On the side of a palletizing arm's cast aluminium wrist, a small plate shows the wrist's markings to the people who change its gripper. The casting offers two M4 threads, 32 mm apart on a level line. Measured from the point midway between them, a port begins 16 mm above and the casting's rounded lower edge 21 mm below. The plate bears no load, but it moves with the arm, gets dusty and is wiped clean. It must come off for repainting. We build 200 arms a year.

Two M4 threads are given, so the plate is screwed on and can come off for repainting. I make it 26 mm high, which leaves 3 mm to the port above and 8 mm to the rounded edge below. It is 62 mm long, 15 mm beyond each screw, and its ends are full half-circles, so it has no corner to catch a sleeve.

The two holes are 4.5 mm, which gives the threads' spacing some play. Stainless 304 stands wiping without paint. At 1.5 mm the sheet stays flat under the screw heads. The laser cuts outline and holes together, and tumbling breaks the edges.

Cut and tumbled, the plate is still blank, and would tell nobody anything. So a laser marks it after tumbling, in letters 3 mm high, within the 25 mm that the two 7 mm screw heads leave between them. At 2.5 mm a letter and 5 mm a line, four lines of ten letters fit there, 18 mm high in all. The laser darkens the steel and cuts no groove, so dust wipes off.

The wording of the markings is not given, and I can't choose it from the brief. I ask the lead engineer for it, within those four lines. It must be settled before the plate is made.

The part in FreeCAD (millimetres):

```python
"""Wrist plate. After tumbling, a laser marks its face between the screw heads."""

import FreeCAD as App
import Part
from FreeCAD import Vector

METRIC = {
    3: dict(pitch=0.5, core=2.5, clear=3.4, head=5.5, sink=6.5),
    4: dict(pitch=0.7, core=3.3, clear=4.5, head=7, sink=8),
    5: dict(pitch=0.8, core=4.2, clear=5.5, head=8.5, sink=10),
    6: dict(pitch=1, core=5, clear=6.6, head=10, sink=11),
    8: dict(pitch=1.25, core=6.8, clear=9, head=13, sink=15),
    10: dict(pitch=1.5, core=8.5, clear=11, head=16, sink=18),
    12: dict(pitch=1.75, core=10.2, clear=13.5, head=18, sink=20),
    16: dict(pitch=2, core=14, clear=17.5, head=24, sink=32),
}
WRIST_PLATE = (62, 26, 1.5)
WRIST_PLATE_SCREWS = 32


def wrist_plate_blank():
    length, width = WRIST_PLATE[:2]
    r = width / 2
    x = length / 2 - r
    outline = Part.Wire([
        Part.LineSegment(Vector(-x, -r, 0), Vector(x, -r, 0)).toShape(),
        Part.Arc(Vector(x, -r, 0), Vector(x + r, 0, 0), Vector(x, r, 0)).toShape(),
        Part.LineSegment(Vector(x, r, 0), Vector(-x, r, 0)).toShape(),
        Part.Arc(Vector(-x, r, 0), Vector(-x - r, 0, 0), Vector(-x, -r, 0)).toShape(),
    ])
    holes = [
        Part.Wire([Part.makeCircle(METRIC[4]["clear"] / 2, Vector(sx, 0, 0))])
        for sx in (-WRIST_PLATE_SCREWS / 2, WRIST_PLATE_SCREWS / 2)
    ]
    return Part.Face([outline] + holes, "Part::FaceMakerBullseye")


plate = wrist_plate_blank().extrude(Vector(0, 0, WRIST_PLATE[2]))

result = plate
Part.show(result)
```
